- Floor of a trough that leads hoses over the top of a mast, up one side and down the other.
- The mast is a steel tube, 38 mm across. It comes up on the arch's centre line and ends against the floor's underside at the crown.
- Two steel cheeks close the trough, 52 mm apart inside. They are cut to follow the floor's curve.
- Two hoses of 25 mm lie side by side. One rests on the floor; its leads already run through a chain of 78 mm radius.
- The other rests on a liner 26 mm wide, which touches the rear half of the floor 10 degrees left of the crown.
- Hose weight and pull: about 20 N in all, while the mast travels at up to 500 mm/s.
- Hoses may chafe on any edge.
- Needed: 100 a year.

The load is only 20 N, so the hose's bend and the welding decide this part. I roll a half circle of 80 mm inside radius. The hose's middle then runs at about 95 mm or more, easier than the 78 mm that its leads already accept. A tighter arch would gain nothing but a narrower top.

It is a laser-cut strip of DC01, 2 mm thick and 52 mm wide, so it drops between the cheeks and takes two hoses of 25 mm with 2 mm to spare. At 2 mm it can be welded to mast and cheeks without burning through. The rolled length is π × 81 = 254 mm. Two 5 mm holes lie near the left end. Tumbling rounds the cut edges before anything can chafe on them.

The part in build123d (millimetres):

```python
"""Arch floor."""

from build123d import *

UP = Vector(0, 0, 1)
CUT = Mode.SUBTRACT


def pair(a, about=0):
    """Two places, a to each side."""
    return (about - a, about + a)


def grid(xs, ys, zs):
    """Every point that these coordinates make; each is a number or several."""
    xs, ys, zs = [(v,) if isinstance(v, (int, float)) else v for v in (xs, ys, zs)]
    return [Vector(x, y, z) for x in xs for y in ys for z in zs]


SKIN = 2
ARCH_R = 80
ARCH_W = 52
ARCH_HOLES = (pair(16), -80)
ARCH_HOLE_D = 5


def aimed(points, way):
    """Places whose z points along way."""
    return [Location(Plane(Vector(p), z_dir=way)) for p in points]


def boss(points, way, d, length, mode=Mode.ADD):
    with Locations(*aimed(points, way)):
        Cylinder(d / 2, length, align=(Align.CENTER, Align.CENTER, Align.MIN), mode=mode)


def holes(points, way, d, depth):
    boss(points, way, d, depth, CUT)


def half_ring(inner, outer, width):
    with BuildSketch(Plane.XZ) as shape:
        Circle(outer)
        Circle(inner, mode=CUT)
        Rectangle(3 * outer, 2 * outer, align=(Align.CENTER, Align.MAX), mode=CUT)
    extrude(shape.sketch, width / 2, both=True)


ys, angle = ARCH_HOLES
with BuildPart() as floor:
    half_ring(ARCH_R, ARCH_R + SKIN, ARCH_W)
    holes(grid(0, ys, 0), UP.rotate(Axis.Y, angle), ARCH_HOLE_D, 2 * ARCH_R)

result = floor.part
```
